- Datum: floor under a folding toy quadcopter, midway between rotors; x to the tail, z up. This is the upper shell, 200,000 a year.
- Lower shell's rim: z 39.3 at the nose, 37.3 to x −13.7, 28.5 to x 7.6, 18.8 to x 21, 16.8 from there to the tail.
- Arm roots at (±32.5, ±18): bores 4.2 mm, tops z 37 in front, 16.5 behind. The lower shell's 4 mm pivot bosses end inside them at z 34.5 and 14. A 1.7 mm screw rises through each to about z 39 and 18.5.
- The arms swing 105° about these pivots to fold, the front ones toward the tail, the rear ones toward the nose. Folded, the front arms lie beside the waist at z 29 to 39, with their inner sides at y ±17.3 where x is −13 and farther out toward the tail; the rear arms stay below z 18.5.
- Circuit board: top z 32, to be held down at (5, ±14). Power switch at (−13.4, 0), top z 37, travel 0.25 mm.
- Red window over x 6.5: 21 × 4.2 mm, with a 23 × 6.2 mm flange below.
- Battery leaves through the tail: 27.8 mm wide, top z 29.8, nose at x −16. The rear motors' 0.8 mm leads rise beside it at x 21.6 and 22.8, y ±14.7.
- Front propellers sweep 53 mm round (−64.5, ±73.4), from z 42 up.
- A 10 N push on an arm, 64 mm out, reaches the pivots.

The shell is injection moulded in ABS with a skin of about 1 mm. Its lower edge follows the stepped rim, so the front and rear arms come out between the shells at their own heights. The tail opening's sides lean 3.2°, which lets the mould halves form it without a slide.

Over each arm a post ends in a 4 mm pin, 2.5 mm long, that enters the root's bore and meets the lower boss. Crossed ribs on the post bear on the root. The screw goes 4.5 mm into it, and so closes the body and traps the arm at once.

The power button is a tongue of the skin, which saves a loose part. Its stem moves 0.35 mm: 0.1 of gap and 0.25 of switch travel. The neck is thinned to 0.9 mm and the stem set 1 mm beyond the button's middle, 7.8 mm from the neck's root, which keeps the strain under 1 %. Two pegs hold the board down, and ramped ribs hold down the battery's nose.

CAD program (CadQuery, mm):

```python
"""Canopy."""

from math import acos, cos, radians, tan
import cadquery as cq

PIVOT_X, PIVOT_Y = 32.5, 18
FRONT_Z, REAR_Z = 39, 18.5  # tops of the arms
WALL = 1
M_PILOT = 1.35
CROWN = [(-70, 41.7, 13.2, 41.4, 0.28), (-56, 44.3, 12.9, 43.8, 0.31), (-42, 45.3, 12.6, 44.7, 0.33), (-28, 45.2, 12.3, 44.6, 0.33), (-14, 44.5, 12, 43.9, 0.35),
         (0, 43.5, 11.5, 42.9, 0.39), (14, 42.3, 10.8, 41.7, 0.43), (28, 40.8, 10, 40.3, 0.45), (42, 38.5, 9, 38.1, 0.45)]
ROOF_HALF, CANOPY_EDGE, CANOPY_INSIDE, CREASE_W, CREASE_DROP = 30, 1.1, 0.45, 0.15, 0.25
ROOF_POINTS, ROOF_STOCK = [-2.4, -1.8, -1.35, -1, -0.6, 0, 0.6, 1, 1.35, 1.8, 2.4], 0.12  # across a section whose creases lie at 1
PLAN_LOW = [(-67.8, 6, 20), (-65.8, 13.7, 3), (-55.3, 22.7, 3), (-40, 24.7, 40), (-20.4, 25.5, 1.5), (-13.1, 16.6), (28, 16.6, 20), (40.6, 15.7, 2.5)]
PLAN_TOP = [(-67.2, 6, 20), (-65.2, 13.3, 3), (-55, 22.1, 3), (-40, 24.1, 40), (-20.7, 24.9, 1.5), (-13.5, 15.7), (25, 14.2, 20), (34.4, 9.6, 2.5)]
WAIST_Z, TOP_Z = 31, 46
SHOULDER = [(3, 12), (3, 15.7), (10.2, 16.1, 9), (20, 24.4, 2.5), (31, 24.7, 4), (39.8, 18.4, 3), (40, 12)]
SHOULDER_TOP = [(3, 12), (3, 15.4), (10.6, 15.8, 9), (20.2, 24, 2.5), (27, 24.3, 4), (34.2, 16, 3), (34.4, 12)]
SHOULDER_KNEE, SHOULDER_HIGH, SHOULDER_EDGE = 21, 38, 1.2  # heights between which the one plan becomes the other
SHOULDER_SWEEP = {0: [(27, 23.4), (17, 29.5, 7), (15.8, 37.5)], 42: [(27, 23.4), (15.8, 30.2, 7), (11.6, 37.5)]}  # at x: its y, z
SHOULDER_RIBS, SHOULDER_Z = (23.4, 25, 26.6), 25
SHUT_OFF = 3.2  # lean of the edges of openings, where the mould's halves shut on each other
SEAM_NOSE, SEAM_WING, SEAM_WAIST, SEAM_TAIL = 39.3, 37.3, 28.5, 16.8
NOSE_X = -55.4
SEAM = [(-90, SEAM_NOSE), (NOSE_X - 0.2, SEAM_NOSE), (NOSE_X + 0.2, SEAM_WING), (-13.7, SEAM_WING), (-13, SEAM_WAIST), (7.6, SEAM_WAIST),
        (8.5, REAR_Z + 0.3), (21, REAR_Z + 0.3), (21.2, SEAM_TAIL), (70, SEAM_TAIL)]
BUTTON_X, BUTTON_D, BUTTON_SLIT, BUTTON_NECK, BUTTON_ROOT = -13.4, 7.4, 0.8, 3.4, -6.6
BUTTON_STEM_X, BUTTON_GAP, BUTTON_NECK_T = BUTTON_X - 1, 0.1, 0.9  # a far stem and a thin neck keep its strain under 1%
WINDOW_X, WINDOW_Z, WINDOW_L, WINDOW_W, WINDOW_SLOPE = 6.5, 43, 21, 4.2, 5
PIN_D, PIN_SPLIT = 4, -4.5  # pivot boss, and where it meets the canopy's post below the arm's top
BOARD_Z, BOARD_T = 31, 1
LEDGE_X = 5
PACK_Z0 = 18
BAY_HALF = 14.15
BAY_TOP = 30
GUIDE_X = -9
GUIDE_Y = 12.5
ROOT_TOP = -2


def whole(half):
    """A closed anticlockwise outline from its +y half, given from -x to +x."""
    return [(x, -y, *r) for x, y, *r in half] + half[::-1]


def on_side(points, side):
    return [(x, side * y, *r) for x, y, *r in points]


def oblong(x0, x1, y0, y1, r=0):
    return [(x0, y0, r), (x1, y0, r), (x1, y1, r), (x0, y1, r)]


def corners(points):
    """Each corner with its radius and the directions into and out of it."""
    at = [cq.Vector(p[0], p[1]) for p in points]
    return [(p, points[k][2] if len(points[k]) > 2 else 0, (p - at[k - 1]).normalized(), (at[(k + 1) % len(at)] - p).normalized()) for k, p in enumerate(at)]


def inset(points, d):
    """The outline moved inward by d."""
    turn = 1 if sum(a[0] * b[1] - a[1] * b[0] for a, b in zip(points, points[1:] + points[:1])) > 0 else -1
    moved = []
    for p, r, a, b in corners(points):
        q = p + cq.Vector(-a.y - b.y, a.x + b.x) * (turn * d / (1 + a.dot(b)))
        moved.append((q.x, q.y, r and max(r - d * turn * (1 if a.cross(b).z > 0 else -1), 0.2)))
    return moved


def outline(points, z=0):
    """A wire through (x, y) or (x, y, corner radius) at height z."""
    ends, edges = [], []
    for p, r, a, b in corners(points):
        p, half = p + cq.Vector(0, 0, z), acos(min(a.dot(b), 1)) / 2
        middle = p + (b - a).normalized() * (r * (1 / cos(half) - 1)) if r else None
        ends.append((p - a * (r * tan(half)), middle, p + b * (r * tan(half))))
    for (start, middle, end), after in zip(ends, ends[1:] + ends[:1]):
        if middle is not None:
            edges.append(cq.Edge.makeThreePointArc(start, middle, end))
        edges.append(cq.Edge.makeLine(end, after[0]))
    return cq.Wire.assembleEdges(edges)


def stack(*levels):
    """A ruled solid through (z, outline) levels."""
    return cq.Workplane(obj=cq.Solid.makeLoft([outline(points, z) for z, points in levels], True))


def prism(points, z0, z1, draft):
    """The outline at z0, drawn to z1 and narrowing by the draft (widening, if that is negative)."""
    return stack((z0, points), (z1, inset(points, abs(z1 - z0) * tan(radians(draft)))))


def block(x0, x1, y0, y1, z0, z1, draft=0):
    return prism(oblong(x0, x1, y0, y1), z0, z1, draft)


def boss(x, y, d, z0, z1, draft=0.6):
    """A round boss or core pin, d across at z0 and narrowing toward z1."""
    foot, h = cq.Vector(x, y, z0), z1 - z0
    if draft:
        return cq.Workplane(obj=cq.Solid.makeCone(d / 2, d / 2 - h * tan(radians(draft)), h, foot))
    return cq.Workplane(obj=cq.Solid.makeCylinder(d / 2, h, foot))


def pin(x, y, d, z0, z1, lead=0.3):
    """A boss with a lead-in at its end."""
    up, r = (1 if z1 > z0 else -1), d / 2 - abs(z1 - z0) * tan(radians(0.6))
    return (
        cq.Workplane("XZ")
        .polyline([(0, z0), (d / 2, z0), (r, z1 - up * lead), (r - lead, z1), (0, z1)])
        .close()
        .revolve(360, (0, 0, 0), (0, 1, 0))
        .translate((x, y, 0))
    )


def across(points, half=60):
    """A side view of (x, z), drawn out to both sides."""
    return cq.Workplane("XZ", origin=(0, half, 0)).polyline(points).close().extrude(2 * half)


def under(origin, normal):
    """All that lies under a slanted plane."""
    x_dir = cq.Vector(0, 1, 0).cross(cq.Vector(normal))
    return cq.Workplane(cq.Plane(origin, x_dir, normal)).rect(300, 300).extrude(-100)


PIVOTS = [(f * PIVOT_X, s * PIVOT_Y, FRONT_Z if f < 0 else REAR_Z) for f in (-1, 1) for s in (-1, 1)]
SWITCH_H = 5


def roof(depth):
    """All under the crown and the two facets that fall away from it at sharp creases, lowered by depth."""
    sections = []
    for x, top, y, z, slope in CROWN:
        foot = z - CREASE_DROP - depth
        half = [(y, z), (y + CREASE_W, foot), (ROOF_HALF, foot - slope * (ROOF_HALF - y - CREASE_W)), (ROOF_HALF, 0)][1 if depth else 0:]
        ring = [cq.Vector(x, u, v) for u, v in half] + [cq.Vector(x, -u, v) for u, v in half[::-1]]
        arc = cq.Edge.makeThreePointArc(ring[-1], cq.Vector(x, 0, top - depth), ring[0])
        sections.append(cq.Wire.assembleEdges([arc, *(cq.Edge.makeLine(p, q) for p, q in zip(ring, ring[1:]))]))
    return cq.Workplane(obj=cq.Solid.makeLoft(sections))


def smooth_roof():
    """One smooth face just over crown and facets, on which the canopy's edge is rounded before they are cut."""
    sections = []
    for x, top, y, z, slope in CROWN:
        points = [cq.Vector(x, w * y, ROOF_STOCK + (top - (top - z) * w * w if abs(w) <= 1 else z - CREASE_DROP - slope * ((abs(w) - 1) * y - CREASE_W))) for w in ROOF_POINTS]
        ring = [points[-1], cq.Vector(x, points[-1].y, 0), cq.Vector(x, points[0].y, 0), points[0]]
        spline = cq.Edge.makeSpline(points, parameters=ROOF_POINTS)
        sections.append(cq.Wire.assembleEdges([spline, *(cq.Edge.makeLine(p, q) for p, q in zip(ring, ring[1:]))]))
    return cq.Workplane(obj=cq.Solid.makeLoft(sections))


def rim_of(faces):
    """The edges round a patch of faces."""
    edges = [edge for face in faces for edge in face.Edges()]
    return [edge for edge in edges if sum(edge.isSame(other) for other in edges) == 1]


def on_slope(face):
    normal = face.normalAt().normalized()
    return normal.z > 0.45 and normal.y > 0.2 and abs(normal.x) < 0.1


def shoulder(depth):
    """The right shoulder, or what lies that deep under it."""
    low, top = inset(SHOULDER, depth), inset(SHOULDER_TOP, depth)
    form = stack((SEAM_TAIL - 1 - depth, low), (SHOULDER_KNEE, inset(low, 0.1)), (SHOULDER_HIGH, top))
    sweeps = stack(*((x, inset([*sweep, (5, sweep[-1][1]), (5, 0), (sweep[0][0], 0)], depth)) for x, sweep in SHOULDER_SWEEP.items()))
    form = form.intersect(sweeps.val().moved(cq.Location(cq.Plane.named("YZ"))))
    if not depth:
        slope = [face for face in form.faces().vals() if on_slope(face)]
        edges = [edge for edge in rim_of(slope) if edge.positionAt(0.5).y > SHOULDER[2][1] + 1]
        form = cq.Workplane(obj=form.val().fillet(SHOULDER_EDGE, edges))
    return form


def canopy_form(depth):
    """The canopy's skin with its two shoulders, or what lies that deep under it."""
    low, top = inset(whole(PLAN_LOW), depth), inset(whole(PLAN_TOP), depth)
    form = stack((SEAM_TAIL - 1.5 - depth, low), (WAIST_Z, inset(low, 0.3)), (TOP_Z, top))
    if depth in (0, WALL):
        form = form.intersect(smooth_roof().translate((0, 0, -depth * 1.08)))
        rim = form.faces(">Z").edges().vals()
        form = cq.Workplane(obj=form.val().fillet(CANOPY_INSIDE if depth else CANOPY_EDGE, rim))
    right = shoulder(depth)
    return form.intersect(roof(depth * 1.08)).union(right).union(right.mirror("XZ"))


def under_seam():
    return across([(70, -20), (-90, -20), *SEAM])


def tail_opening():
    return block(36, 70, -BAY_HALF, BAY_HALF, BAY_TOP, 10, -SHUT_OFF)


def window_outline(grow):
    return oblong(-WINDOW_L / 2 - grow, WINDOW_L / 2 + grow, -WINDOW_W / 2 - grow, WINDOW_W / 2 + grow, WINDOW_W / 2 + grow - 0.1)


def window_slot():
    return prism(window_outline(0.15), WINDOW_Z - 3, TOP_Z, -0.6).translate((WINDOW_X, 0, 0))


canopy = canopy_form(0).cut(canopy_form(WALL)).cut(under_seam()).cut(tail_opening())

for side in (-1, 1):  # three fine ribs on each shoulder
    for x in SHOULDER_RIBS:
        canopy = canopy.union(boss(x, side * 24.2, 1.2, SEAM_TAIL, SHOULDER_Z - 1))

inside = canopy_form(WALL / 2)
for x, y, z in PIVOTS:  # posts that enter the arms' roots and take the body screws
    post = boss(x, y, PIN_D + 1, z + ROOT_TOP, TOP_Z, -0.6)
    for a in (-45, 45):  # the root bears on these ribs
        rib = block(-4, 4, -0.6, 0.6, z + ROOT_TOP, TOP_Z, -0.6)
        post = post.union(rib.rotate((0, 0, 0), (0, 0, 1), a).translate((x, y, 0)))
    canopy = (
        canopy.union(post.intersect(inside))
        .union(pin(x, y, PIN_D, z + ROOT_TOP, z + PIN_SPLIT))
        .cut(boss(x, y, M_PILOT + 0.05, z + PIN_SPLIT, z + 1.5, 0.5))
    )

for side in (-1, 1):  # pegs that hold the board on its ledges, and guides that keep the battery off the rear motors' leads
    canopy = canopy.union(boss(LEDGE_X, side * 14, 1.8, BOARD_Z + BOARD_T + 0.1, TOP_Z, -0.6).intersect(inside))
    canopy = canopy.union(prism(on_side(oblong(24.4, 25.5, BAY_HALF + 0.15, 17), side), PACK_Z0 + 2, TOP_Z, -0.6).intersect(inside))
    # a ramped rib holds the battery's nose down to the plug
    guide = prism(on_side(oblong(GUIDE_X - 3, GUIDE_X + 3.8, GUIDE_Y - 0.55, GUIDE_Y + 0.55), side), BAY_TOP - 0.05, TOP_Z, -0.55)
    canopy = canopy.union(guide.intersect(inside).cut(under((GUIDE_X, 0, BAY_TOP - 0.05), (-0.35, 0, 1))))

# seat of the light window
seat = prism(window_outline(1.2), WINDOW_Z - 4, TOP_Z, -1).translate((WINDOW_X, 0, 0)).intersect(inside)
below = block(-20, 20, -9, 9, -9, -1.4).rotate((0, 0, 0), (0, 1, 0), WINDOW_SLOPE).translate((WINDOW_X, 0, WINDOW_Z))
canopy = canopy.union(seat.cut(below)).cut(window_slot())

# power button: a tongue of the skin with a stem down to the switch
neck = block(BUTTON_X + BUTTON_D / 2 - 0.6, BUTTON_ROOT, -BUTTON_NECK / 2 - 0.4, BUTTON_NECK / 2 + 0.4, WINDOW_Z - 2, TOP_Z)
canopy = canopy.cut(neck.intersect(roof(BUTTON_NECK_T)))
canopy = canopy.union(boss(BUTTON_STEM_X, 0, 1.8, BOARD_Z + BOARD_T + SWITCH_H + BUTTON_GAP, TOP_Z, -1).intersect(inside))
ring = boss(BUTTON_X, 0, BUTTON_D - 1.8, WINDOW_Z, TOP_Z, 0).cut(boss(BUTTON_X, 0, BUTTON_D - 2.7, WINDOW_Z, TOP_Z, 0))
mark = ring.union(block(BUTTON_X - 0.25, BUTTON_X + 0.25, -1.4, 1.4, WINDOW_Z, TOP_Z))
canopy = canopy.cut(mark.cut(roof(0.15)))

reach = BUTTON_ROOT - BUTTON_X
slits = (
    cq.Sketch()
    .circle(BUTTON_D / 2 + BUTTON_SLIT)
    .push([(reach / 2, 0)])
    .rect(reach, BUTTON_NECK + 2 * BUTTON_SLIT)
    .reset()
    .circle(BUTTON_D / 2, mode="s")
    .push([(reach / 2, 0)])
    .rect(reach, BUTTON_NECK, mode="s")
    .reset()
    .push([(reach, s * (BUTTON_NECK + BUTTON_SLIT) / 2) for s in (-1, 1)])  # the slits end round
    .circle(BUTTON_SLIT / 2)
    .reset()
    .clean()
)
canopy = canopy.cut(cq.Workplane("XY", origin=(BUTTON_X, 0, WINDOW_Z - 1)).placeSketch(slits).extrude(4))

result = canopy
```
